Between a palletizing robot's wrist reducer and its gripper we need an adapter.

Above is the reducer's output: a flat face 100 mm in diameter, with six M8 threads on a 72 mm circle. Take this face as datum. Round it, on a 147 mm circle, stand fixed screw heads whose undermost points are 5 mm above the datum.

Below comes the gripper's plate, with a 40 mm locating bore. Six M10 screws come up through it at 105 mm radius, at 60, 90, 120, 240, 270 and 300°. A 10 mm dowel sits at 80 mm radius, at 0°.

Gripper and load weigh 178 kg; an emergency stop multiplies that by about five. Turning torque peaks at 300 N m. 300 a year, and every kilogram here costs payload.

Mass at the wrist counts, so the flange is 6061-T6, turned from a sawn slug, then drilled and tapped.

The disc is 250 mm across, which leaves 20 mm outside the M10 screws' centres, and 20 mm thick, two diameters of thread for them in aluminium. A 3 mm recess centres it on the reducer's 100 mm face. The rim rises 3 mm above the datum and still clears the fixed screw heads by 2 mm. Below, a 39.97 mm pilot, 5 mm long, enters the gripper's bore, and the dowel sets the angle.

The six M8 screws go in from below, with heads sunk 9 mm so that the gripper's plate lies flat. That leaves 8 mm under each head. At five times the weight, with the load centred, each screw pulls 1.5 kN, under 5 MPa in shear round the head. A 22 mm hole goes through the centre.

The model, in build123d:

```python
"""Tool flange. z points up from the face that lies on the gripper's plate; the datum, the reducer's face, is at z = 17."""

import math
from build123d import *

def sin(angle):
    return math.sin(math.radians(angle))


def cos(angle):
    return math.cos(math.radians(angle))


def polar(radius, angle, start=(0, 0)):
    return (start[0] + radius * cos(angle), start[1] + radius * sin(angle))


def ring(diameter, count, start=0, centre=(0, 0)):
    """The points of a bolt circle."""
    return [polar(diameter / 2, start + 360 * k / count, centre) for k in range(count)]


def row(pitch, count):
    return [pitch * (k - (count - 1) / 2) for k in range(count)]


LEAD_IN = 0.8
SLIP = 0.03
CLEAR = {3: 3.4, 4: 4.5, 5: 5.5, 6: 6.6, 8: 9, 10: 11, 12: 13.5, 16: 17.5, 20: 22}
SINK = {4: 8.5, 6: 11, 8: 15, 10: 18, 12: 21, 16: 26}
WRIST_Z = -100
OUTPUT_SCREWS = ring(72, 6)
OUTPUT = 100
OUTPUT_DROP = 25
FLANGE, FLANGE_THICK, FLANGE_Z, FLANGE_PILOT = 250, 20, -142, 40
GRIPPER_SCREWS, GRIPPER_DOWEL = [polar(105, side + a) for side in (90, 270) for a in row(30, 3)], (80, 0)  # M10 threads in two groups of three, and the dowel's hole


def facing(origin, z, x=None):
    """A place whose z axis points the given way."""
    return Plane(origin=origin, z_dir=z, x_dir=x).location


def drilled(points, d):
    """Holes through the part that is being built, along z."""
    with Locations(*points):
        Cylinder(d / 2, 1000, mode=Mode.SUBTRACT)


def lathe_outline(points, c=LEAD_IN):
    """A half section in XZ from (diameter, z) corners; a third entry marks a corner that is chamfered."""
    plain, out = [Vector(p[0] / 2, 0, p[1]) for p in points], []
    for k, p in enumerate(plain):
        neighbours = (plain[k - 1], plain[(k + 1) % len(plain)])
        out += [p + (q - p).normalized() * c for q in neighbours] if len(points[k]) > 2 else [p]
    return Face(Wire.make_polygon(out))


recess = WRIST_Z - OUTPUT_DROP - FLANGE_Z
with BuildPart() as flange:
    revolve(lathe_outline([(0, -5), (FLANGE_PILOT - SLIP, -5, "c"), (FLANGE_PILOT - SLIP, 0), (FLANGE, 0, "c"), (FLANGE, FLANGE_THICK, "c"),
                           (OUTPUT, FLANGE_THICK, "c"), (OUTPUT, recess), (0, recess)]), Axis.Z)
    drilled([(0, 0)], 22)
    with Locations(*[facing((x, y, 0), (0, 0, -1)) for x, y in OUTPUT_SCREWS]):
        CounterBoreHole(CLEAR[8] / 2, SINK[8] / 2, 9)
    drilled(GRIPPER_SCREWS + [GRIPPER_DOWEL], 10)

result = flange.part
```
